A wheel arm on our robot rises and falls on a guide, and a coil spring stands beside it. Please design the piece that carries the spring's lower end from the arm.

Take the arm's flat underside as z = 0 and its centreline as y = 0. The arm is 73.5 wide and 31 high above that face. A pocket 30 mm square is cut into the underside on the centreline where your part goes, so only the strips from y = 15 to 36.75 on both sides are solid. The spring is 39 across and stands upright; its lower end should sit at z = −2. A 12 mm sleeve runs down through it, and polyurethane buffers 25 across on that sleeve strike your part from above and below. The lower one touches at z = −12.

The worst push is 900 N downward along the spring. Road spray reaches it. It is needed on both hands of the robot, 80 a year.

The spring must clear the arm's side, so its axis goes to y = 62: 62 − 19.5 − 36.75 leaves 5.75 mm. The perch is therefore a short cantilever under the arm.

Its plan is a teardrop, 23 radius round the spring and 10 at the tail, milled from 6061-T6, which resists spray. It is 12 thick, which puts its underside where the lower buffer expects it. Two 6.6 holes at y = ±22 bring M6 screws into the solid strips.

The weakest section lies through the hole nearer the spring. There 900 N × 40 mm gives 36 N m on 27 × 12 mm, about 55 MPa, low for this alloy.

A seat 40 across and 2 deep centres the spring. The 16 mm hole in it passes the sleeve with 2 mm to spare all round, and water drains there. The shape is alike on both sides of its long axis, so turning it round serves the other hand.

The part in FreeCAD (millimetres):

```python
"""Spring perch. Stands out inboard from under the arm, so that spring and sleeve lie beside it. The spring's seat drains round the sleeve."""

import math
import FreeCAD as App
import Part
from FreeCAD import Vector

CLEAR = {3: 3.4, 4: 4.5, 5: 5.5, 6: 6.6, 8: 9}  # clearance holes, ISO 273 medium
SPRING_Y = 62
SPRING_D = 39
PERCH_T, PERCH_R, PERCH_PITCH, PERCH_SINK = 12, (23, 10), 44, 2
TIE_HOLE = 16


def perch_plan():
    (big, small), tail = PERCH_R, -PERCH_PITCH / 2
    lean = math.asin((big - small) / (SPRING_Y - tail))
    a, b = (Vector(r * math.cos(lean), y - r * math.sin(lean), 0) for y, r in ((SPRING_Y, big), (tail, small)))
    a_left, b_left = Vector(-a.x, a.y, 0), Vector(-b.x, b.y, 0)
    edges = [
        Part.LineSegment(b, a).toShape(),
        Part.Arc(a, Vector(0, SPRING_Y + big, 0), a_left).toShape(),
        Part.LineSegment(a_left, b_left).toShape(),
        Part.Arc(b_left, Vector(0, tail - small, 0), b).toShape(),
    ]
    return Part.Face(Part.Wire(edges))


perch = perch_plan().extrude(Vector(0, 0, -PERCH_T))
perch = perch.cut([
    Part.makeCylinder(TIE_HOLE / 2, 2 * PERCH_T, Vector(0, SPRING_Y, -1.5 * PERCH_T)),
    Part.makeCylinder((SPRING_D + 1) / 2, 2 * PERCH_SINK, Vector(0, SPRING_Y, -PERCH_SINK)),
])
perch = perch.cut([
    Part.makeCylinder(CLEAR[6] / 2, 2 * PERCH_T, Vector(0, y, -1.5 * PERCH_T))
    for y in (-PERCH_PITCH / 2, PERCH_PITCH / 2)
])

result = perch.removeSplitter()
Part.show(result)
```
